Please design the hub that joins a track wheel to its shaft and gives the shaft seals their running surface. Zero is the outer face of the outer bearing; distances run outboard.

The bearing's inner ring is 20.4 across, and the hub is clamped against it by a cap on its outer end. The shaft is 15 mm and ends at 34, with a 5 × 5 key from 3 to 31. Two lip seals for a 25 mm shaft touch at about 7 and 15. The housing ends at 18, and a grit ring for a 35 mm seat fills 18 to 24. The wheel's disc, 4.5 thick with a 30 mm bore and five 5.5 mm holes on a 44 mm circle, seats at 30; its M5 screws reach 5.5 mm beyond it.

Peak torque is 18 N m at up to 60 rpm, in gritty, brackish water. Four a year.

The seals will wear a track in whatever they run on, so that surface belongs on this hub, which can be changed, and not on the shaft. Stainless 316 stands the water.

It is turned, 35 long, so it ends 1 mm beyond the shaft and the cap bears on the hub alone. The inner end is 20.4 across, to press on the bearing's inner ring only. A cone then leads up to the 25 mm land from 4 to 19, under both lips, so they aren't cut in assembly. The land is ground true to the bore.

The 35 mm seat follows, then a 56 mm flange, 6 thick, with five M5 threads. A 30 mm pilot centres the disc.

The bore is broached for the key. At the peak, 18 / 0.0075 = 2,400 N on 23 × 2 mm is 52 MPa.

A closed keyway would leave too little wall at the inner end: 0.4 mm over its middle and 0.1 mm at its corners, which would tear or bulge against the bearing. So the keyway is open outward over the first 1 mm. Where the wall closes over it, the cone has brought the corners to 0.7 mm, and they have 1.8 mm at 3, where the key starts. Broach the bore before the cone is turned, then file the sliver away over that first 1 mm and deburr it; the seals' lips meet the cone further up.

The model, in CadQuery:

```python
"""Drive hub. Z runs outboard from the robot's centre plane; the brief's zero, the outer face of the outer bearing, is at z = 218."""

import math
import cadquery as cq

BELT_X0, BELT_W = 175, 75
RIM_X1 = BELT_X0 + BELT_W + 1
SPOKES = 5
DISC_T = 3
DISH = 1.5
DISC_STEP = 3  # height of the spigot for the rim, on the discs' inner face
DISC_WEB = DISC_STEP + DISC_T - DISH  # carries the overhung rim
SPIGOT_FIT = 0.04  # play of the turned spigots in their bores
HUB_PILOT, HUB_FLANGE, HUB_SCREW_R = 30, 56, 22
DRIVE_FLANGE_T = 6
BEARING, SEAL, V_RING = (15, 32, 9), (25, 35, 7), (35, 4, 6)  # 6002; DIN 3760, running on the hub; V-35A: shaft, height, fitted width
BEARING_X = (191, 209)
INNER_RING = 20.4
WHEEL_KEY = (5, 28, 235)
KEYWAY_OPEN = 1  # length at the inner end where the wall over the keyway is too thin to keep, and is filed away


def bevelled(points):
    """Corners (r, z) of a turned outline; a third number chamfers that corner."""
    out = []
    for k, p in enumerate(points):
        for q in (points[k - 1], points[(k + 1) % len(points)]) if len(p) > 2 else ():
            step = p[2] / math.dist(p[:2], q[:2])
            out.append((p[0] + (q[0] - p[0]) * step, p[1] + (q[1] - p[1]) * step))
        out += [p] * (len(p) == 2)
    return out


PILOT_R = (HUB_PILOT - SPIGOT_FIT) / 2
DRIVE_SEAT = RIM_X1 - DISC_STEP
HUB_X0, HUB_X1, HUB_BACK = BEARING_X[1] + BEARING[2], DRIVE_SEAT + DISC_WEB + 0.5, DRIVE_SEAT - DRIVE_FLANGE_T
CARTRIDGE_X1 = HUB_BACK - V_RING[2]
LAND_R, LAND_X = SEAL[0] / 2 - 0.01, (HUB_X0 + 4, CARTRIDGE_X1 + 1)  # ground; a cone leads it into the seals
DRIVE_HUB = [
    (INNER_RING / 2, HUB_X0),
    (LAND_R, LAND_X[0]),
    (LAND_R, LAND_X[1]),
    (V_RING[0] / 2, LAND_X[1], 0.5),
    (V_RING[0] / 2, HUB_BACK),
    (HUB_FLANGE / 2, HUB_BACK, 0.5),
    (HUB_FLANGE / 2, DRIVE_SEAT, 0.5),
    (PILOT_R, DRIVE_SEAT),
    (PILOT_R, HUB_X1, 0.5),
    (BEARING[0] / 2, HUB_X1, 0.3),
    (BEARING[0] / 2, HUB_X0, 0.5),
]

KEY_RISE = {3: 1.4, 4: 1.8, 5: 2.3, 6: 2.8}

hub = (
    cq.Workplane("XZ")
    .polyline(bevelled(DRIVE_HUB))
    .close()
    .revolve(360, (0, 0, 0), (0, 1, 0))
)

screw_holes = (
    cq.Workplane("XY", origin=(0, 0, HUB_BACK))
    .polarArray(HUB_SCREW_R, 180, 360, SPOKES)
    .circle(5 / 2)
    .extrude(DRIVE_FLANGE_T)
)
hub = hub.cut(screw_holes)

# the hub's keyway, on +X
inner_end = cq.Workplane("XY", origin=(0, 0, HUB_X0))
keyway = inner_end.box(
    BEARING[0] / 2 + KEY_RISE[WHEEL_KEY[0]], WHEEL_KEY[0], HUB_X1 - HUB_X0, centered=(False, True, False), combine=False
)
# opens the keyway outward, ahead of key and seals
opening = inner_end.box(SEAL[0] / 2, WHEEL_KEY[0], KEYWAY_OPEN, centered=(False, True, False), combine=False)

result = hub.cut(keyway).cut(opening)
```
